This is the hinged inner end of a drone's folding arm, 12,000 a year. From the joint face, on the arm's axis, an upright 6 mm pin stands 16 mm to the side in a fork 16.2 mm high, and the arm folds 125 degrees toward that side, where the fork's own flank is cut back 64 degrees; a carbon tube with a 36 mm bore starts 20 mm out, and when the arm is open a lock sleeve with a 46.15 mm bore surrounds it from 9.5 to 20 mm out and pulls with a shoulder of 40.4 mm bore against what lies there. Two 5.5 mm leads and one of 3 mm must pass through the middle, the rotor lifts 284 N at 592 mm, and rain and dust reach the hinge.

The sleeve must carry 284 x 0.592 = 168 N m across the joint, so the root needs a stiff round head that fits it closely. I turn it from 7075-T6 bar, 46 mm across and 20 mm long beyond the joint face. It is anodised, since rain would pit bare 7075, most of all against the carbon tube. Its end gives the sleeve's shoulder a ring to pull on.

A spigot of 35.9 mm runs on to 80 mm, which gives the tube 60 mm of bonded length. Six cross holes at mid-height take 3 mm pins as a second hold, where bending is least. The spigot's bore is 30 mm. At its start the stress is 284 x 570 / 2,327 mm3 = 70 MPa, even if the tube takes nothing.

The bore narrows to 17.5 mm at the joint, enough for the leads, and leaves metal for the hinge. Each time the arm folds, the mouths of its two halves part by 2 x 16 x sin 62.5 = 28 mm, and the leads slide over the bore's edges; sharp ones would cut into them. So the mouth, the inner end of the narrow part and the spigot's end are rounded to 0.5 mm. At the mouth that leaves half of the 1 mm wall beside the hinge's recess. The fork's mouth needs the same round, which I ask of its designer. At the joint a 16 mm high knuckle is milled, with 0.1 mm of play above and below. Its pin hole is reamed. The flank beside it is cut back so that the arm can fold.

The model, in build123d:

```python
"""Arm root."""

from collections import namedtuple
from math import cos, hypot, radians, sin, tan
from build123d import *

pin_offset = 16
pin_d = 6
tube_bore = 36
lock_thread = 48
lead_bore = 17.5
lead_round = 0.5  # on the edges that the leads slide over
knuckle_r = 6
knuckle_fillet = 5.5
knuckle_room = 10.5
knuckle_h = 16
relief_angle = 64
socket_h = 50
root_head_d, root_head, root_length, root_bore, root_pins = 46, 20, 80, 30, (28, 37, 46)
Y = Vector(0, 1, 0)
Z = Vector(0, 0, 1)
sides = (-1, 1)
Drilled = namedtuple("Drilled", "at along d depth tap tap_depth sink ream", defaults=(0, 0, 0, 0))


def polar(r, angle):
    return r * cos(radians(angle)), r * sin(radians(angle))


def turning(corners):
    return 1 if sum(a[0] * b[1] - b[0] * a[1] for a, b in zip(corners, [*corners[1:], corners[0]])) > 0 else -1


def outline(corners, plane=Plane.XY):
    """A polygon; a corner with a third number is rounded to that radius."""
    with BuildSketch(plane) as sketch:
        Polygon(*[c[:2] for c in corners[::turning(corners)]], align=None)
        for c in corners:
            if len(c) > 2 and c[2]:
                fillet(sketch.vertices().sort_by_distance((c[0], c[1], 0))[0], c[2])
    return sketch.sketch


def rod(at, along, d, length, end_d=None):
    plane = Plane(Vector(at), z_dir=Vector(along))
    return Solid.make_cone(d / 2, end_d / 2, length, plane) if end_d else Solid.make_cylinder(d / 2, length, plane)


def drill(holes):
    """Cuts drilled, reamed, tapped and countersunk holes from the part being built."""
    tools = []
    for h in holes:
        point = h.d / 2 / tan(radians(59))
        mouth = (h.tap or h.ream or h.d) / 2
        side = [(h.sink / 2, 0), (mouth, h.sink / 2 - mouth)] if h.sink else [(mouth, 0)]
        side += [(mouth, h.tap_depth), (h.d / 2, h.tap_depth), (h.d / 2, h.depth - point)] if h.tap else [(mouth, h.depth - point)]
        side += [(h.d / 2, h.depth - point)] if h.ream else []
        section = Face(Wire.make_polygon([(r, 0, z) for r, z in [(0, 0), *side, (0, h.depth)]]))
        tools.append(Solid.revolve(section, 360, Axis.Z).moved(Plane(Vector(h.at), z_dir=Vector(h.along)).location))
    add(tools, mode=Mode.SUBTRACT)


def knuckle_waste(way):
    """What is cut off a hinge half in plan, so that it can fold: way is -1 for the half with the fork and 1 for the root."""
    reach = (lock_thread / 2 - pin_offset) / cos(radians(relief_angle))
    dy, dx = polar(reach, relief_angle)
    with BuildSketch() as waste:
        add(outline([(0, -30), (0, pin_offset), (way * dx, pin_offset + dy), (way * dx, 30), (-way * 12, 30), (-way * 12, -30)]))
        with Locations((0, pin_offset)):
            Circle(knuckle_r, mode=Mode.SUBTRACT)
        fillet([v for v in waste.vertices() if hypot(v.X, v.Y - pin_offset) < knuckle_r + 0.1], knuckle_fillet)
    return waste.sketch


def root_holes():
    return [Drilled((0, pin_offset, knuckle_h / 2), -Z, pin_d - 0.2, knuckle_h + 4, ream=pin_d + 0.03),
            *(Drilled((s, side * tube_bore / 2, 0), -Y * side, 3, 6) for s in root_pins for side in sides)]


root_outside = [(root_head_d / 2, -knuckle_r), (root_head_d / 2, root_head - 0.5), (root_head_d / 2 - 0.5, root_head), (tube_bore / 2 - 0.05, root_head), (tube_bore / 2 - 0.05, root_length - 1), (tube_bore / 2 - 1.05, root_length)]
root_inside = [(root_bore / 2, root_length, lead_round), (root_bore / 2, root_head + 2), (lead_bore / 2, root_head - 4, lead_round), (lead_bore / 2, -knuckle_r)]

with BuildPart() as root:
    revolve(outline([(s, -r, *rest) for r, s, *rest in root_outside + root_inside]), Axis.X)  # drawn at -y, so that the bore's seam lies clear of the knuckle
    extrude(knuckle_waste(1), amount=socket_h, both=True, mode=Mode.SUBTRACT)
    mouth = [e for e in root.edges() if (e @ 0.5).X < 0.1 and hypot((e @ 0.5).Y, (e @ 0.5).Z) < lead_bore / 2 + 0.1]
    fillet(mouth, lead_round)
    for side in sides:
        add(rod((0, pin_offset, side * knuckle_h / 2), Z * side, 2 * knuckle_room, root_head_d / 2), mode=Mode.SUBTRACT)
    drill(root_holes())

result = root.part
```
